A delivery robot's battery drops in from above and needs something to guide it and hold it in place. The pack is 160 wide, 300 long and 120 mm high and weighs 9 kg. It rests on foam pads 120 x 40 mm, squeezed to 8.75 mm, centred 82 mm either side of the middle along its length.

Datum is the centre of the bottom plate's upper face. The plate has M5 threads at ±50 mm across and ±120 mm along. A top plate lies 132 mm up, with a window of 170 x 310 mm; fingers reach down past the pack's ends through bays 110 mm wide.

A hard stop pushes the pack lengthways with about 40 N. Cable clamps with 20 mm square adhesive bases must find a flat wall on both sides, 96 mm up. Stay within ±95 mm across and ±165 mm along; higher than 45 mm, within ±155 mm along. Keep clear of four hexagon posts, 14 mm across flats, that stand on the bottom plate at ±70 mm across and ±165 mm along. 500 a year, indoors.

The loads are small, so 1.5 mm DC01 sheet is enough, laser-cut, bent and zinc-plated. One blank gives floor, two side walls and two end lips.

The inside measures 162 x 302 mm, 1 mm of play on each side of the pack. The side walls are 130 mm high, just short of the top plate, so they guide the pack almost from the window down and carry the cable clamps on the outside.

Their top 11 mm flares out at 30 degrees to about 174 mm inside. That is wider than the 170 mm window, so a pack that passes the window can't land on an edge. The end lips flare likewise.

The lips are only 36 mm high and 110 mm wide. They stop the pack in a hard stop, yet leave its ends open to the fingers above. The flares are bent first, then the lips, then the long walls, which would otherwise be in the way.

CAD program (CadQuery, mm):

```python
"""Battery box. An open tray with two high sides and a lip at each end."""

from math import radians, tan
import cadquery as cq

CLEAR = {2: 2.4, 3: 3.4, 4: 4.5, 5: 5.5, 6: 6.6, 8: 9}  # clearance holes by thread
BATTERY = (160, 300, 120)
BOX_T, BOX_R, BOX_PLAY, BOX_LIP, BOX_H, BOX_SCREW = 1.5, 1.5, 1, (110, 36), 130, (50, 120)
BOX_FLARE, BOX_FLARE_ANGLE = 11, 30  # walls and lips open out wider than the window above them, and guide the pack in
BOX_SIDE = BATTERY[0] / 2 + BOX_PLAY + BOX_T


def corners(x, y):
    """The four points at plus and minus x and y."""
    return [(sx * x, sy * y) for sy in (-1, 1) for sx in (1, -1)]


def bent(points, thickness, radius):
    """The section of bent sheet that lies to the left of a line of points, with this inside radius at each bend."""
    near = [cq.Vector(*p) for p in points]
    ways = [(b - a).normalized() for a, b in zip(near, near[1:])]
    lefts = [cq.Vector(-w.y, w.x) for w in [ways[0], *ways, ways[-1]]]
    far = [p + (a + b) * (thickness / (1 + a.dot(b))) for p, a, b in zip(near, lefts, lefts[1:])]
    section = cq.Sketch().polygon([*near, *far[::-1], near[0]])
    for k in range(1, len(near) - 1):
        inner, outer = (far[k], near[k]) if ways[k - 1].cross(ways[k]).z > 0 else (near[k], far[k])
        for corner, r in ((outer, radius + thickness), (inner, radius)):
            section.reset().vertices(cq.selectors.NearestToPointSelector(corner.toTuple())).fillet(r)
    return section.reset()


def box_section(x, height):
    """A U whose legs open out at the top."""
    tip, knee = x + BOX_FLARE * tan(radians(BOX_FLARE_ANGLE)), height - BOX_FLARE
    return bent([(-tip, height), (-x, knee), (-x, 0), (x, 0), (x, knee), (tip, height)], BOX_T, BOX_R)


y = BATTERY[1] / 2 + BOX_PLAY + BOX_T
sides = cq.Workplane("XZ").placeSketch(box_section(BOX_SIDE, BOX_H)).extrude(y - 6, both=True)
lips = cq.Workplane("YZ").placeSketch(box_section(y, BOX_LIP[1])).extrude(BOX_LIP[0] / 2, both=True)
screws = cq.Workplane("XY").pushPoints(corners(*BOX_SCREW)).circle(CLEAR[5] / 2).extrude(1.5 * BOX_T, both=True)

result = sides.union(lips).cut(screws)
```
